The blade of a small snow plow hinges on a 16 mm steel rod, held at each end by one of these supports. With the rod's centre as datum, the flat mounting plate that carries the support lies 39 mm behind. The hinge's moving part turns right beside the support's inner face, so nothing may project there. When the robot stalls against an obstacle, each support takes about 1.9 kN rearward and 0.6 kN upward. Wet snow and salt reach it all winter. We need 120 a year.

Most of the load runs straight back into the mounting plate, and one face must stay flat. That makes it a plain upright plate, laser cut from 5 mm S235 and welded on by its rear edge.

An eye of 16 mm radius surrounds a 16.3 mm hole, which leaves 7.8 mm of steel and lets the coated part still take the rod. About 2 kN on 16 × 5 mm is 25 MPa of bearing pressure.

From the eye the outline widens to a 46 mm root, from 16 mm above the rod's centre to 30 mm below it. The upward load bends that root with 620 × 39 = 24 N·m, or 14 MPa on 5 × 46² / 6 mm³. The rearward load runs 7 mm above the root's middle, so it adds 1900 / (5 × 46) = 8 MPa of compression and 1900 × 7 = 13 N·m of bending, another 8 MPa. Together that is about 30 MPa at the root's upper edge. Stress is therefore low everywhere, and the 5 mm mainly gives sideways stiffness and a sound weld.

CAD program (CadQuery, mm):

```python
"""Pivot ear, drawn lying flat. Origin at the rod's centre; x points forward and y up."""

import math
import cadquery as cq

PLATE = 5
FRONT_Y = -83
MOUNT_Y, MOUNT_T = FRONT_Y - PLATE, 6
MOUNT_FACE = MOUNT_Y - MOUNT_T
PIVOT_Y = -133
PIVOT_D = 16
EAR_R = 16
EAR_DROP = 30


def polar(radius, angle, about=(0, 0)):
    return about[0] + radius * math.cos(math.radians(angle)), about[1] + radius * math.sin(math.radians(angle))


def tangent(point, centre, radius, side):
    """Where a line from point touches the circle; side 1 passes it counter-clockwise."""
    far = math.dist(point, centre)
    return polar(radius, math.degrees(math.atan2(point[1] - centre[1], point[0] - centre[0]) + side * math.acos(radius / far)), centre)


EAR_CORNERS = [(PIVOT_Y - MOUNT_FACE, EAR_R), (PIVOT_Y - MOUNT_FACE, -EAR_DROP)]
EAR_HOLE = PIVOT_D + 0.3

onto = tangent(EAR_CORNERS[-1], (0, 0), EAR_R, 1)
off = tangent(EAR_CORNERS[0], (0, 0), EAR_R, -1)

ear = (
    cq.Workplane("XY")
    .moveTo(*off)
    .lineTo(*EAR_CORNERS[0])
    .lineTo(*EAR_CORNERS[1])
    .lineTo(*onto)
    .threePointArc((EAR_R, 0), off)
    .close()
    .extrude(PLATE)
    .faces(">Z")
    .workplane(origin=(0, 0, 0))
    .hole(EAR_HOLE)
)

result = ear
```
